Design the front of a 1U (44.45 mm) rack patch panel for indoor use, 20,000 a year. Datum: centre of the front face, y up, mirrored left to right. Rack screws (M6, 15 mm washers) sit at x 232.55, y ±15.875; posts begin at x 225. Jack carriers, 40.6 high, lie behind the face: six pockets a side, 24.5 wide, from x 24 at 31.6 pitch. Their pins are welded 2.75 inboard of each pocket and at x 214.5, where a spring reaches y 20.4. Plugs push with 50 N. From behind, each side receives a cable support's 1.5 mm hook plate: front 4.5 behind the datum, y −10 to 11.5, slot 3 wide by 11 high centred on x 221.1, y −0.5. Hold it against 150 N fore and aft; lifting it 1.6 mm frees it.

The catch for the hook must sit inside the posts, while the ears end outside them. One sheet can do both if each ear folds under: it steps forward, runs out, returns as the slotted plate and turns rearward inside the post as a fork. I use 1.5 mm DC01 from a progressive die, powder coated.

The channel is 44.1 mm high, which leaves room for paint within the unit. Its 13 mm flanges keep a 50 N push at mid-span to about 58 MPa. Inside them, 41.1 mm takes the 40.6 mm carriers and the spring. Windows are 24.5 x 35 mm.

The ear's front tongue is 16 mm wide, so the washers pass above and below it. Rack slots are 12 x 7 mm.

The fork's upper prong has a ramp that lifts the hook 1.6 mm. Between ramp and plate, a notch catches the hook above its slot; a second notch, in the lower prong, catches its lower edge. Both are 2.1 mm wide at the floor and 2.3 at the mouth, so a painted hook drops in.

The model, in FreeCAD:

```python
"""Frame."""

import math

import FreeCAD as App
import Part
from FreeCAD import Vector

T = 1.5
SOFT_R = 0.8
SOFT_BEND = SOFT_R + T
MID_R = SOFT_R + T / 2
RELIEF, RELIEF_IN, RELIEF_R = 1.5, 0.8, 0.7  # width, reach past the bend, radius
CORNER_R = 0.8
WIDTH, HEIGHT = 482.6, 44.1
FLANGE, FLANGE_END = 13, 218.3  # the ear's T takes the strip beyond
WINDOWS, WINDOW_PITCH, WINDOW_W, WINDOW_H = 6, 31.6, 24.5, 35
BANK_X = 24
RACK_X, RACK_Y = 465.1 / 2, 31.75 / 2  # EIA-310 holes
RACK_SLOT = (12, 7)
STEP_X = 217
STEP_Y = HEIGHT / 2 - SOFT_BEND - RELIEF  # the step's foot is slit from the flanges
PLATE_Z = -1  # the plate's back lies on the rack's post
EAR_TOP = PLATE_Z + 2 * SOFT_BEND + T  # the fold is two bends with a flat between
TONGUE_W, SHOULDER_X, SHOULDER_R = 16, 224, 6
PLATE_END, PLATE_R = 219.5, 2
PIVOT_X = 201
ARM_Y = 14.3  # from the cable support's pivot out to the inner side of its arm, which ends in the hook plate
HOOK_Z = 4.5
HOOK_SLOT, HOOK_SLOT_AT = (3, 11), (4.3, 14)  # out from the arm's outer side, and up; a thickness clear of the hook's bend
FORK_X = PIVOT_X + ARM_Y + T + HOOK_SLOT_AT[0]
FITTED_Y, FITTED_Z = -14.5, -4.5  # level from which the fitted arm's heights are taken, and the front of its hook, behind the pin at x 214.5
LIFT, NOTCH = 1.6, (2.1, 2.3)  # the hook drops so far into tapered notches, with room for thick strip and four heavy coats
PRONG_L, PRONG_TIP, PRONG_RAMP, PRONG_PLAY = 14.5, (-1.5, 3), 9.5, 0.7
TOE_L, TOE_W, TOE_LEAD, TOE_PLAY = 9.3, 5, 1, 0.3  # the lower prong, which also stops a cable support that is upside down
FRAME_LINE = [(side * (HEIGHT - T) / 2, z) for side, z in ((-1, -FLANGE), (-1, -T / 2), (1, -T / 2), (1, -FLANGE))]
HEM_X, PLATE_X = WIDTH / 2 - SOFT_BEND, FORK_X + MID_R
EAR_LINE = [(STEP_X - SOFT_R - RELIEF_IN, -T / 2), (STEP_X + T / 2, -T / 2), (STEP_X + T / 2, EAR_TOP - T / 2), ((WIDTH - T) / 2, EAR_TOP - T / 2),
            ((WIDTH - T) / 2, PLATE_Z + T / 2), (RACK_X, PLATE_Z + T / 2)]
FORK_LINE = [(PLATE_X + RELIEF_IN, PLATE_Z + T / 2), (FORK_X, PLATE_Z + T / 2), (FORK_X, PLATE_Z - SOFT_BEND)]
STEP_SLIT = [(STEP_X - SOFT_R - RELIEF_IN, STEP_Y + RELIEF, RELIEF_R), (FLANGE_END, STEP_Y + RELIEF)]
EAR_SHOULDER = [(SHOULDER_X, HEIGHT / 2, CORNER_R), (SHOULDER_X, TONGUE_W / 2, SHOULDER_R)]
NECK_TOP, TOE_TOP = FITTED_Y + HOOK_SLOT_AT[1] + HOOK_SLOT[1] / 2, FITTED_Y + HOOK_Z - TOE_PLAY
PRONG_Y, TOE_Y, FORK_Y = NECK_TOP + LIFT + PRONG_PLAY - HOOK_SLOT[1], TOE_TOP + TOE_PLAY + LIFT, TOE_W - TOE_TOP
EAR_PLATE = [(PLATE_X + RELIEF_IN, FORK_Y, RELIEF_R), (PLATE_X + RELIEF_IN, FORK_Y + RELIEF, RELIEF_R), (PLATE_END, FORK_Y + RELIEF, CORNER_R),
             (PLATE_END, HEIGHT / 2, CORNER_R), (WIDTH / 2, HEIGHT / 2, PLATE_R), (WIDTH / 2, TONGUE_W / 2 + RELIEF, CORNER_R),
             (HEM_X - RELIEF_IN, TONGUE_W / 2 + RELIEF, RELIEF_R)]
catch = lambda floor, top: [(top, FITTED_Z - NOTCH[1], 0.3), (floor, FITTED_Z - NOTCH[0], 0.2), (floor, FITTED_Z, 0.2)]
FORK = [(-FORK_Y, -TOE_L, TOE_W), (TOE_Y, -TOE_L, TOE_LEAD), *catch(TOE_TOP, TOE_Y),
        (PRONG_Y, FITTED_Z, PRONG_PLAY), (PRONG_Y, -PRONG_RAMP, 2), (PRONG_TIP[0], -PRONG_L, 2), (PRONG_TIP[1], -PRONG_L, 2), (NECK_TOP + LIFT, -PRONG_RAMP, 2),
        *catch(NECK_TOP, NECK_TOP + LIFT), (FORK_Y, FITTED_Z, CORNER_R)]  # up and forward
X, Y, Z = Vector(1, 0, 0), Vector(0, 1, 0), Vector(0, 0, 1)


def outline(corners, u=X, v=Y):
    """Polygon whose corners may carry a radius."""
    points = [u * c[0] + v * c[1] for c in corners]
    turns = []
    for i, (p, c) in enumerate(zip(points, corners)):
        if len(c) < 3:
            turns.append((p,))
            continue
        r = c[2]
        a = (points[i - 1] - p).normalize()
        b = (points[(i + 1) % len(points)] - p).normalize()
        half = a.getAngle(b) / 2
        reach = r / math.tan(half)
        middle = p + (a + b).normalize() * (r / math.sin(half) - r)
        turns.append((p + a * reach, middle, p + b * reach))
    edges = []
    for before, turn in zip([turns[-1], *turns], turns):
        edges.append(Part.LineSegment(before[-1], turn[0]).toShape())
        if len(turn) == 3:
            edges.append(Part.Arc(*turn).toShape())
    return Part.Face(Part.Wire(edges))


def bent(line, u, v, t=T, radius=SOFT_R):
    """Section of a sheet about its middle line."""
    points = [Vector(x, y, 0) for x, y in line]
    ways = [(b - a).normalize() for a, b in zip(points, points[1:])]
    left, right = [], []
    for p, a, b in zip(points, [ways[0], *ways], [*ways, ways[-1]]):
        turn = a.cross(b).z
        miter = Z.cross(a + b) * (t / 2 / (1 + a.dot(b)))
        for corners, side in ((left, 1), (right, -1)):
            q = p + miter * side
            r = radius if turn * side > 0 else radius + t
            corners.append((q.x, q.y, r) if abs(turn) > 1e-6 else (q.x, q.y))
    return outline(left + right[::-1], u, v)


def across_y(half):
    """Corners and their mirror image, as one outline."""
    return [(x, -y, *r) for x, y, *r in half] + half[::-1]


def extrude_both(face, way):
    """Extrusion to both sides of the face."""
    return face.translated(way * -1).extrude(way * 2)


def slot(x, y, z, length, width):
    """Face of a slot along x."""
    r = width / 2
    c = length / 2 - r
    a, b = Vector(x - c, y - r, z), Vector(x + c, y - r, z)
    d, e = Vector(x + c, y + r, z), Vector(x - c, y + r, z)
    return Part.Face(Part.Wire([
        Part.LineSegment(a, b).toShape(),
        Part.Arc(b, Vector(x + c + r, y, z), d).toShape(),
        Part.LineSegment(d, e).toShape(),
        Part.Arc(e, Vector(x - c - r, y, z), a).toShape(),
    ]))


# step, T and fold
ear = extrude_both(bent(EAR_LINE, X, Z), Y * (HEIGHT / 2))
# the T is clear of the rack screws' washers
ear = ear.common(
    extrude_both(
        outline(across_y([(EAR_LINE[0][0], HEIGHT / 2), *EAR_SHOULDER, (WIDTH / 2, TONGUE_W / 2)])),
        Z * EAR_TOP,
    )
)
# the step's foot
foot_h = EAR_TOP - SOFT_BEND
for y in (-HEIGHT / 2, STEP_Y):
    ear = ear.cut(
        Part.makeBox(3 * SOFT_BEND, HEIGHT / 2 - STEP_Y, 2 * foot_h, Vector(STEP_X - 1.5 * SOFT_BEND, y, -foot_h))
    )
# slotted plate
plate = outline(across_y([(PLATE_X, FORK_Y), *EAR_PLATE])).translated(Z * PLATE_Z).extrude(Z * T)
for y in (RACK_Y, -RACK_Y):
    plate = plate.cut(slot(RACK_X, y, PLATE_Z - T, *RACK_SLOT).extrude(Z * (3 * T)))
# fork
fork_bend = extrude_both(bent(FORK_LINE, X, Z), Y * FORK_Y)
fork = (
    outline([(-FORK_Y, PLATE_Z - SOFT_R), *FORK, (FORK_Y, PLATE_Z - SOFT_R)], Y, Z)
    .translated(X * (FORK_X - T / 2))
    .extrude(X * T)
)
ear = ear.fuse(plate).fuse(fork_bend).fuse(fork).removeSplitter()

frame = extrude_both(bent(FRAME_LINE, Y, Z), X * FLANGE_END)
flange_corners = [e for e in frame.Edges if abs(e.CenterOfMass.z + FLANGE) < 0.01 and e.Length < 2 * T]
frame = frame.makeFillet(CORNER_R, flange_corners)
step_slit = outline(across_y(STEP_SLIT)).extrude(Z * -T)
windows = []
for side in (-1, 1):
    for i in range(WINDOWS):
        x = side * (BANK_X + WINDOW_W / 2 + i * WINDOW_PITCH)
        window = outline(across_y([(x - WINDOW_W / 2, WINDOW_H / 2, CORNER_R), (x + WINDOW_W / 2, WINDOW_H / 2, CORNER_R)]))
        windows.append(window.extrude(Z * -T))
frame = frame.cut(step_slit).cut(step_slit.mirror(Vector(0, 0, 0), X))
for window in windows:
    frame = frame.cut(window)
frame = frame.fuse(ear).fuse(ear.mirror(Vector(0, 0, 0), X)).removeSplitter()

result = frame
Part.show(result)
```
